A gear motor's can needs a lid that also holds the upper shaft bearing. Datum: lid underside, can axis.

- Can: mouth radius 24.05; rim 1.6 above the datum; notches 10 wide at 90° and 270°, floors at z 0. Lugs 2.4 wide are staked inward from its wall at 49, 131, 211 and 329°.
- Two plate legs at 0° and 180° also support the lid at z 0. Their tips, 3 wide, rise 0.8 at radius 22.3 to 23.3.
- Steadies a 1.5 mm pin at the centre and 2 mm pins at (9.04, -5.54), (-0.32, -10.51), (-8.67, -5.02) and (-11.06, 7.36).
- At (0, 14): a bush of 11.04 mm, pressed in from below, with 95 N side load. Outside it, a 12 mm diameter locates the pump's plate, which rests on the rim.
- Keeps out a 1 mm wire.
- 300,000 a year.

Everything here can be formed in one sheet, so the cover is stamped from 0.8 mm steel and zinc plated.

A flat disc would leave the bush less than a millimetre of grip. A collar drawn up to 2.1 mm holds it, and its 12 mm outside reaches 0.5 mm past the rim to locate the pump's plate.

Four lips are turned down to fit the can's mouth with 0.15 mm clearance. They guide the cover in, but the pin holes have only 0.05 mm clearance a side, so the pins would take the shaft's side load before a lip touched the wall. The lugs prevent that. Staked hard onto the lips' rounded shoulders, they press the cover down, take up the clearance and pass the side load to the wall.

Two tabs, 9.6 mm wide, rest in the rim notches. With the two legs, that gives support on four sides. Small notches take the legs' tips.

The pin holes are 0.1 mm over size, so five pins enter together, and all are pierced in one hit to hold their spacing. The reliefs beside the tabs are 1.0 mm wide, so the wire test must confirm them.

The model, in FreeCAD:

```python
"""Cover."""

from math import acos, atan2, cos, degrees, radians, sin

import FreeCAD as App
import Part
from FreeCAD import Vector


def polar(r, angle):
    return Vector(r * cos(radians(angle)), r * sin(radians(angle)), 0)


def heading(start, end):
    return degrees(atan2(end.y - start.y, end.x - start.x))


SHEET = 1.0
CAN_R = 24.75
BORE_R = CAN_R - SHEET
MOUTH_R = BORE_R + 0.3
NOTCH_W, TAB_PLAY = 10.0, 0.4  # the cover's tabs bear on the floors of these notches
LEG_X = 22.3
LEG_TIP_W = 3.0
COVER_T = 0.8
COVER_R = 23.65
TAB_R = 24.5
LIP_R, LIP_BEND_R = MOUTH_R - 0.15, 1.3
LIP_H = 3.0
LIP_ROOT_R = LIP_R - COVER_T - LIP_BEND_R
LIPS = [(41, 42), (139, 42), (211, 20), (329, 20)]  # middle and span in degrees
TAB_RELIEF_W, TAB_RELIEF_Y = 1.0, 23.0
COLLAR_D, COLLAR_BORE_D, COLLAR_H = 12.0, 11.0, 1.3
SHAFT_AT = Vector(0, 14, 0)
MESHES = [(0.4, 13, 40), (0.4, 16, 37), (0.5, 11, 29), (0.6, 11, 31), (0.6, 13, 30)]  # module, pinion, wheel
CENTRES = [m * (pinion + wheel) / 2 for m, pinion, wheel in MESHES]
PIN_PLAY = 0.1
PIN_D = 2.0
ROTOR_PIN_D = 1.5
PIN_1 = polar(CENTRES[0], -31.5)
PIN_2 = PIN_1 + polar(CENTRES[1], 208)
PIN_4 = SHAFT_AT + polar(CENTRES[4], 211)
SPAN = (PIN_4 - PIN_2).Length
KNEE = degrees(acos((CENTRES[2] ** 2 + SPAN**2 - CENTRES[3] ** 2) / (2 * CENTRES[2] * SPAN)))
PIN_3 = PIN_2 + polar(CENTRES[2], heading(PIN_2, PIN_4) + KNEE)
PINS = [PIN_1, PIN_2, PIN_3, PIN_4]
Z = Vector(0, 0, 1)


def lip_section(lip_h):
    """Section through a lip, from its root outwards."""
    inner_r, foot = LIP_R - COVER_T, COVER_T - lip_h

    def bend(r):
        """Middle of the bend at radius r."""
        return Vector(LIP_ROOT_R + r * cos(radians(45)), 0, -LIP_BEND_R + r * sin(radians(45)))

    root_top, root_bottom = Vector(LIP_ROOT_R, 0, COVER_T), Vector(LIP_ROOT_R, 0, 0)
    outer_top, outer_foot = Vector(LIP_R, 0, -LIP_BEND_R), Vector(LIP_R, 0, foot)
    inner_top, inner_foot = Vector(inner_r, 0, -LIP_BEND_R), Vector(inner_r, 0, foot)
    edges = [
        Part.Arc(root_top, bend(LIP_BEND_R + COVER_T), outer_top).toShape(),
        Part.LineSegment(outer_top, outer_foot).toShape(),
        Part.LineSegment(outer_foot, inner_foot).toShape(),
        Part.LineSegment(inner_foot, inner_top).toShape(),
        Part.Arc(inner_top, bend(LIP_BEND_R), root_bottom).toShape(),
        Part.LineSegment(root_bottom, root_top).toShape(),
    ]
    return Part.Face(Part.Wire(edges))


def cover_flat():
    """The flat of the cover, without its lips and holes."""
    tab_w = NOTCH_W - TAB_PLAY
    tabs = Part.makeCylinder(TAB_R, COVER_T).common(
        Part.makeBox(tab_w, 3 * TAB_R, COVER_T, Vector(-tab_w / 2, -1.5 * TAB_R, 0))
    )
    flat = Part.makeCylinder(COVER_R, COVER_T).fuse(tabs).removeSplitter()

    cutters = []
    root = Part.makeCylinder(LIP_ROOT_R, COVER_T)
    for middle, span in LIPS:
        sector = Part.makeCylinder(2 * COVER_R, COVER_T, Vector(), Z, span)
        cutters.append(sector.rotated(Vector(), Z, middle - span / 2).cut(root))
    relief_x = (NOTCH_W + TAB_RELIEF_W / 2) / 2
    for x in (-relief_x, relief_x):
        for y in (-TAB_RELIEF_Y, TAB_RELIEF_Y):
            corner = Vector(x - TAB_RELIEF_W / 2, y - TAB_RELIEF_W / 2, 0)
            relief = Part.makeBox(TAB_RELIEF_W, TAB_RELIEF_W, COVER_T, corner)
            upright = [e for e in relief.Edges if e.BoundBox.ZLength > COVER_T / 2]
            cutters.append(relief.makeFillet(COVER_T / 2, upright))
    leg_w = LEG_TIP_W + 0.2
    for x in (LEG_X - 0.1, -(LEG_X - 0.1) - 3 * SHEET):
        cutters.append(Part.makeBox(3 * SHEET, leg_w, COVER_T, Vector(x, -leg_w / 2, 0)))
    for cutter in cutters:
        flat = flat.cut(cutter)
    return flat


COVER_HOLES = [(Vector(), ROTOR_PIN_D + PIN_PLAY), *[(at, PIN_D + PIN_PLAY) for at in PINS]]

section = lip_section(LIP_H)
cover = cover_flat()
for middle, span in LIPS:
    lip = section.revolve(Vector(), Z, span)
    cover = cover.fuse(lip.rotated(Vector(), Z, middle - span / 2))
cover = cover.fuse(Part.makeCylinder(COLLAR_D / 2, COVER_T + COLLAR_H, SHAFT_AT)).removeSplitter()
for at, d in [(SHAFT_AT, COLLAR_BORE_D), *COVER_HOLES]:
    cover = cover.cut(Part.makeCylinder(d / 2, 3 * LIP_H, at - Vector(0, 0, LIP_H)))

result = cover
Part.show(result)
```
